Inside a liquid chiller, a deck roofs the air duct and catches drips from the tank, pump and hoses on it, under 1 kg in all. Measure x from the centreline, y from the front wall's outer face and z from the deck's top. It fits between walls at y 1.2 and 188.8 and flanges at x ±60.8. M3 screws join it to the front wall at x ±34, z 8.6, and to the core below at x ±13.55, y 154. The tank is held by M3 at (±46, 29) and the pump at (29, 76) and (29, 118). Tubes of 8.5 mm pass at x −1.25, y 76, 114 and 152, cables at (0, 176.5), and an M4 sensor at (−13.55, 130). A 16 mm nut centred at x −48, z 4.1 fills y 185.8 to 188.8. Floor drains lie under x −52 to −36, y 179. A 20 ml spill must leave there. We build 1,000 a year.

The deck is a tray laser cut and bent from 1.2 mm aluminium 5052-H32, left bare. Its rim stands 4.8 mm above the tray floor; 20 ml spread over it is only about 1 mm deep.

The left rear corner is cut away by 27 × 8 mm. This notch opens the tray towards the drains and also clears the coupling nut, which reaches below the deck. Alone it wouldn't empty the tray: the floor is level, and water stands 2 to 3 mm deep on bare aluminium before it runs over an edge, so a 20 ml spill would stay. A strip of 1 mm polyester felt, 10 mm wide, therefore runs from under the hose joints of tank and pump to the notch, and hangs 40 mm through it to draw the water down. The felt has a wetting finish, as plain polyester is slow to take up water, and dots of sealant hold it to the tray. It leaves at x −43 to −33, beside the coupling's hose, which has no room for felt under it.

Felt of this kind has a permeability of about 10⁻¹⁰ m². With 250 mm of strip, the 40 mm drop draws 10⁻¹⁰ × 10⁻⁵ m² × 9.8 × 10⁶ × 40/250 = 1.6 × 10⁻⁹ m³/s, or 5.6 ml an hour, so 20 ml of water takes about 4 hours to leave. A thin film and the 2 ml or so that the felt holds stay behind and dry.

The front flange is 16 mm high instead of 6 mm, to take two clinch nuts in 4.2 mm holes for the wall screws. Tank and pump sit on clinched studs in 3 mm holes, so nobody needs to reach underneath. The 12 mm holes take rubber grommets with an 8 mm bore, which close round the tubes. The cables make a bundle under 6 mm thick, so the gap round them is filled with sealant.

The other three corners have 3 mm reliefs for bending and are shut with sealant. At 118 mm wide the tray clears the side flanges by 1.8 mm.

The model, in build123d:

```python
"""Deck. Roof of the air duct and drip tray under all that is wet; its outlet is the scupper under the couplings"""

from build123d import *

LENGTH = 190
SHEET = 1.2
BEND_R = 1.2
FOOT_H = 3
FLOOR = FOOT_H + SHEET
M3_CLEAR = 3.4
M4_CLEAR = 4.5
CLINCH_HOLE = 4.2
FILL_Y = 29
SINK_H = 120
SINK_T = 7.5
MOUNT_X = 40
CORE_Y = 114
PLATE_T = 12
PLATE_WALL = 2.5
MODULE_T = 3.8
PORT_X = 38
SINK_CUT_OUT = 16
SINK_IN = PLATE_T / 2 + MODULE_T
POSTS = [(-PLATE_WALL / 2, CORE_Y + y) for y in (PORT_X, -PORT_X, 0)]  # inlet, outlet, cut-out
CORE_SCREWS = [(i * (SINK_IN + SINK_T / 2), CORE_Y + y) for y in (-MOUNT_X, MOUNT_X) for i in (-1, 1)]
DECK_Z, DECK_W, DECK_END = FLOOR + SINK_H + SHEET, 118, LENGTH - 2
DECK_FLANGE, DECK_RIM, DECK_CORNER, SCUPPER = 16, 6, 3, (-32, 180)
DECK_SCREWS = [(-34, 134), (34, 134)]
SINK_SENSOR = (CORE_SCREWS[0][0], CORE_Y + SINK_CUT_OUT)
WIRE_HOLE, GROMMET_HOLE = (0, 176.5), 12
GROMMETS = [WIRE_HOLE, *POSTS]
TANK_STUDS = [(-46, FILL_Y), (46, FILL_Y)]
TANK_PORTS = (-30, 10)
PUMP_AT = (TANK_PORTS[1], 97)
PUMP_FOOT = (19, 21)
PUMP_STUDS = [(PUMP_AT[0] + PUMP_FOOT[0], PUMP_AT[1] + k * PUMP_FOOT[1]) for k in (-1, 1)]
CUT = Mode.SUBTRACT


def discs(points, d, mode=Mode.ADD):
    with Locations(*points):
        Circle(d / 2, mode=mode)


def channel(width, height, radius=BEND_R):
    """Section of a sheet bent to a U, with its back on y = 0."""
    with BuildSketch() as section:
        with Locations((0, height)):
            RectangleRounded(width, 2 * height, radius + SHEET)
            RectangleRounded(width - 2 * SHEET, 2 * height - 2 * SHEET, radius, mode=CUT)
        Rectangle(width, 2 * height, mode=Mode.INTERSECT)
    return section.sketch


with BuildPart() as deck:
    with BuildSketch(Plane.YZ):
        with Locations(((SHEET + DECK_END) / 2, -SHEET)):
            add(channel(DECK_END - SHEET, DECK_FLANGE))
        with Locations((DECK_END / 2, DECK_RIM - SHEET)):
            Rectangle(DECK_END, DECK_FLANGE, align=Align.MIN, mode=CUT)
    extrude(amount=DECK_W / 2 - DECK_CORNER, both=True)
    with BuildSketch(Plane.XZ.offset(DECK_CORNER - DECK_END)), Locations((0, -SHEET)):
        add(channel(DECK_W, DECK_RIM))
    extrude(amount=DECK_END - SHEET - 2 * DECK_CORNER)  # the sealant that shuts the three corners is not drawn
    with Locations((*SCUPPER, 0)):  # the felt strip that draws the water out here is not drawn
        Box(DECK_W, DECK_FLANGE, DECK_FLANGE, align=(Align.MAX, Align.MIN, Align.CENTER), mode=CUT)
    with BuildSketch():
        discs(CORE_SCREWS[2:], M3_CLEAR)
        discs([SINK_SENSOR], M4_CLEAR)
        discs(TANK_STUDS + PUMP_STUDS, 3)
        discs(GROMMETS, GROMMET_HOLE)
    extrude(amount=-SHEET, mode=CUT)
    with BuildSketch(Plane.XZ), Locations((0, -DECK_Z)):
        discs(DECK_SCREWS, CLINCH_HOLE)
    extrude(amount=-2 * SHEET, mode=CUT)

result = deck.part
```
